- Closes the underside of a mower's free-turning skid plate and clamps the plate to its bearing housing.
- Datum: the plate's lower face on the axis, z up.
- Plate: 2.5 thick, with a 22 mm hole and three 3.3 mm holes on an 18 mm radius.
- Housing: lies on the plate, 47 across, with pilot holes for 2.9 mm screws above the plate's three. Its bore is 21.8 mm wide at its mouth at z 2.5 and narrows to 20.96 mm by z 3.1; a ball bearing's face closes it at z 6.5.
- Inside, turning at 2,500 rpm: a 15 mm washer down to z 5.5 and a 9.5 mm screw head down to z 2.75.
- Load: 100 N upward on the plate's rim, 98 from the axis.
- Drags through wet grass and soil, which must not reach the bearing.
- 8,000 a year.

Two jobs meet here: clamping the plate and sealing the bearing. One moulding does both, in PA6-GF30, which stands rubbing on soil.

The cap is a closed disc, 2 mm thick and 47 across like the housing above, with a bevelled edge that slides over the ground. A push on the plate's rim levers the plate against the screws; the worst one takes about 145 N. Round its 5.5 mm head that shears the disc with 145 / (π × 5.5 × 2) = 4.2 MPa.

A hollow spigot, 20.8 across, passes through the plate and centres the cap in the bore. Above z 3.25 it steps down to 18.6. The 1.2 mm gap left there squeezes an 18 x 1.5 O-ring by a fifth, and the step keeps the ring from sliding down. The spigot ends at z 5.5, 1 mm short of the bearing.

It is 16 mm wide inside, so the screw head turns freely, 2.75 mm above the disc.

The model, in build123d:

```python
"""Skid cap. The plate's lower face, the brief's datum, lies at z = -6.5 here."""

import math
from functools import cache
from build123d import *

SMALL_CLEAR = 3.3
SKID_SCREW_R = 18


def polar(r, angle):
    return r * math.cos(math.radians(angle)), r * math.sin(math.radians(angle))


def slope(angle):
    return math.tan(math.radians(angle))


def outline(corners, grow=0, z=0):
    """A closed line through corners (x, y, radius), moved outward by grow."""
    spots = [Vector(c[0], c[1], z) for c in corners]
    count = len(spots)
    sense = math.copysign(1, sum(spots[k - 1].cross(spots[k]).Z for k in range(count)))
    bends = []
    for k, spot in enumerate(spots):
        before, after = spot - spots[k - 1], spots[(k + 1) % count] - spot
        a, b = before.normalized(), after.normalized()
        turn = math.atan2(a.cross(b).Z, a.dot(b))
        half = abs(math.tan(turn / 2))
        radius = min(corners[k][2], 0.48 * min(before.length, after.length) / half) if len(corners[k]) > 2 and half > 1e-6 else 0
        radius = radius and max(radius + grow * sense * math.copysign(1, turn), 0.3)
        tip = spot + (a + b).cross(Vector(0, 0, sense)) * (grow / (1 + a.dot(b)))
        middle = tip + (b - a).normalized() * radius * (1 / math.cos(turn / 2) - 1) if radius else None
        bends.append((tip - a * radius * half, middle, tip + b * radius * half))
    edges = []
    for k, (start, middle, end) in enumerate(bends):
        edges.append(Edge.make_line(bends[k - 1][2], start))
        if middle is not None:
            edges.append(Edge.make_three_point_arc(start, middle, end))
    return Wire(edges)


def turned(profile):
    """A half section (r, z, radius) turned about z."""
    return Solid.revolve(Plane.XZ * Face(outline(profile)), 360, Axis.Z)


def peg(x, y, d, z0, z1, draft=0):
    """A round of diameter d at z0; with draft it narrows toward z1."""
    plane = Plane((x, y, z0), x_dir=(1, 0, 0), z_dir=(0, 0, z1 - z0))
    if draft:
        return Solid.make_cone(d / 2, d / 2 - abs(z1 - z0) * slope(draft), abs(z1 - z0), plane)
    return Solid.make_cylinder(d / 2, abs(z1 - z0), plane)


def circle_of(r, count, start=0):
    return [polar(r, start + 360 * k / count) for k in range(count)]


SKID_THICK = 2.5  # thickness of the plate


@cache
def make_skid_cap():
    seat = -4 - SKID_THICK
    with BuildPart() as cap:
        add(turned([(0, seat - 2), (22.5, seat - 2), (23.5, seat), (10.4, seat), (10.35, -3.25), (9.3, -3.25), (9.25, -1), (8, -1), (7.9, seat), (0, seat)]))
        add([peg(x, y, SMALL_CLEAR, seat - 2, seat) for x, y in circle_of(SKID_SCREW_R, 3)], mode=Mode.SUBTRACT)
    return cap.part


result = make_skid_cap()
```
